We need an enclosure for the operator's buttons at the front edge of a welding table, 40 a year. It hangs on an aluminium rail with an 8 mm slot for M6 nuts; take the slot's centre line as datum. The rail's flat face ends 16 mm below it, where a corner radius of 4 mm begins. A flat 3 mm lid with an emergency stop 32 mm below the datum and four buttons 88 and 124 mm below it, 19 mm to each side, closes the front. The buttons reach 42 mm behind the lid's outer face and need space for wires. A cable for an M16 gland arrives from below. Someone may lean on the lowest buttons with 100 N. Dust and some spatter reach it.

Forty boxes a year don't pay for a mould, and a bent sheet box would need welded corners and nuts. I print it in PA12 powder, with bosses and holes in one piece.

It measures 100 x 172 x 66 mm with 3 mm walls. The lid stands 1 mm off the rim on its gasket, so behind it there are 64 mm; the buttons use 39, leaving 25 for wires. Posts in the four corners, 13 mm square, take warm-set M4 inserts, because threads cut in nylon wear out when the lid is opened often. Their holes are 5.6 mm wide, since 5 mm would be 0.6 mm too tight for the usual M4 insert; that leaves at least 3.7 mm of nylon round each.

Two M6 screws, 44 mm apart, hold the back to the rail. A push of 100 N at 124 mm levers over the end of the rail's flat and pulls on them with 100 x 108 / 16 = 675 N, or 338 N each, so they get 18 mm washers on the 3 mm wall. The gland enters the bottom, where dust doesn't settle. Under a bare lid, fine dust would creep over the printed rim to the contacts, so a gasket of soft silicone sponge, 2 mm thick and stuck to the lid, covers the rim and the posts. Four M4 x 10 screws squeeze it to about 1 mm and reach 10 - 3 - 1 = 6 mm into the inserts. Solid rubber would bow the lid between its corners.

The part in CadQuery (millimetres):

```python
"""Button box, drawn lying on its back: y points up, z to the front, and the slot's centre line is at y = 0, with the rail's face on z = 0."""

import cadquery as cq

CLEAR = {3: 3.4, 4: 4.5, 5: 5.5, 6: 6.6, 8: 9, 10: 11, 12: 13.5, 16: 18}

SMALL_GLAND = (9, 16, 20, 23)
BOX_SIZE = (100, 172, 66)  # without the lid and its sponge gasket
BOX_MID = -64
BOX_WALL = 3
BOX_SCREWS = [(x, 0) for x in (-22, 22)]
BOX_CORNERS = [(x * (BOX_SIZE[0] / 2 - 7), BOX_MID + y * (BOX_SIZE[1] / 2 - 7)) for x in (-1, 1) for y in (-1, 1)]
INSERT_D = 5.6  # the hole for a warm-set M4 insert
INSERT_L = 8
BOX_GLAND_AT = (0, BOX_MID - BOX_SIZE[1] / 2, 20)

w, h, d = BOX_SIZE
posts = (
    cq.Workplane("XY", origin=(0, 0, BOX_WALL))
    .pushPoints(BOX_CORNERS)
    .rect(13, 13)
    .extrude(d)
    .edges("|Z")
    .fillet(4)
)
room = (
    cq.Workplane("XY", origin=(0, BOX_MID, BOX_WALL))
    .rect(w - 2 * BOX_WALL, h - 2 * BOX_WALL)
    .extrude(d)
    .cut(posts)
)
box = (
    cq.Workplane("XY", origin=(0, BOX_MID, 0))
    .rect(w, h)
    .extrude(d)
    .edges("|Z")
    .fillet(7)
    .cut(room)
)
box = (
    box.copyWorkplane(cq.Workplane("XY", origin=(0, 0, BOX_WALL)))
    .pushPoints(BOX_SCREWS)
    .hole(CLEAR[6], BOX_WALL)
    .copyWorkplane(cq.Workplane("XY", origin=(0, 0, d)))
    .pushPoints(BOX_CORNERS)
    .hole(INSERT_D, INSERT_L + 2)
    .copyWorkplane(cq.Workplane("XZ", origin=BOX_GLAND_AT))
    .circle((SMALL_GLAND[1] + 0.4) / 2)
    .cutBlind(-BOX_WALL)
)

result = box
```
